On one side of a toy robot a crank sits on a plain axle, with nothing to keep it off the frame. When a child snaps a link onto it, the crank is pushed inward and its pin would dig into the frame. This piece has to stop it.

Distances are from the frame's outer face.
- The crank's hub, 8.9 mm across, ends 1.0 mm away. About 0.1 mm of that must stay as end play.
- The crank pin, centred 10 mm off the axle and up to 7.75 mm across, ends 0.35 mm away and sweeps round with the crank.
- The axle is a cross, 6.8 mm over its tips. It leaves the frame through a hole with a 7.9 mm mouth.
- Push: about 30 N, an estimate. Speed: 100 rpm, unlubricated.
- Fitted by hand; 20,000 a year.

The gap sets the thickness: 1.0 mm less 0.1 mm of play leaves 0.9 mm.

The outside has to lie between two limits. It must span the 7.9 mm mouth, or it would sink into the hole. It must also stay inside the sweeping pin, whose nearest point is 10 - 3.9 = 6.1 mm from the axis. A diameter of 10 mm bears on a ring about 1 mm wide and clears the pin by about 1 mm. The pressure on the frame is 30 N over 29 mm², or 1 MPa.

The 7 mm bore slips over the 6.8 mm axle.

Acetal rubs dry against the ABS frame with little wear. The hub is acetal too, so wear there is to be tested. The washer is injection moulded and gated on its rim, so both running faces stay flat. It is the same both ways round, so a child can't fit it wrongly.

The model, in OpenSCAD:

```openscad
// Washer. Stops the left crank, where the axle has no collar, and so keeps its pin clear of the frame.

$fn = 96;

PITCH = 10;  // from hole to hole, and the section of every rod
BORE = 7;  // in the middle of a hole
PLAY = 0.2;  // running clearances
END_PLAY = 0.1;
CRANK_T = 9.2;
TORSO_X = 20;
ARM_X = TORSO_X + PITCH + PLAY;
WASHER_D = 10;
WASHER_T = ARM_X - TORSO_X - CRANK_T - END_PLAY;  // the gap between the frame and the left crank's hub, less the end play

linear_extrude(WASHER_T)
    difference() {
        circle(d = WASHER_D);
        circle(d = BORE);
    }
```
